The heater controls of a honey tank sit in a plastic box with a hinged lid, and this part keeps splashes out of the joint. The lid has a groove 4 mm wide and 2.2 mm deep, running round a rectangle of 147 × 102 mm measured over the groove's outside, with 2 mm corners. The box's flat rim, 5.5 mm wide, closes against the lid itself, so the groove's depth is all the room there is. The lid swings on its left side and is held by one screw on its right. It is opened only for service, after which the joint must seal again. Mains voltage lies inside; outside there is wash water and honey. The yearly number is 200.

The lid closes plastic to plastic, so the seal's free height alone sets its squeeze. A 3 mm section in the 2.2 mm groove is pressed by 0.8 / 3 = 27%.

With one screw holding the lid, the seal has to give easily, so the material is soft closed-cell foam. It does not soak up water, and it springs back after the lid has been open.

The band fills the groove: 147 × 102 outside, 139 × 94 inside and 4 mm wide, with 2 mm corners. It stands 0.8 mm out of the groove and meets the rim before the lid does.

It is cut as one closed frame from self-adhesive sheet. A strip bent round would leave a butt joint, the likeliest place for a leak. The adhesive holds it in the lid whenever the box is opened.

The part in CadQuery (millimetres):

```python
"""Lid gasket."""

import cadquery as cq

HEATER_BOX = (150, 105)
LIP_W = 1.5
GASKET_W = 4
GASKET_T = 3


def box_outline(inset=0):
    """The box's plan, set in from its outside."""
    length, width = [side - 2 * inset for side in HEATER_BOX]
    return cq.Sketch().rect(length, width).vertices().fillet(2)


opening = cq.Workplane("XY").placeSketch(box_outline(LIP_W + GASKET_W)).extrude(GASKET_T)
gasket = cq.Workplane("XY").placeSketch(box_outline(LIP_W)).extrude(GASKET_T).cut(opening)

result = gasket
```
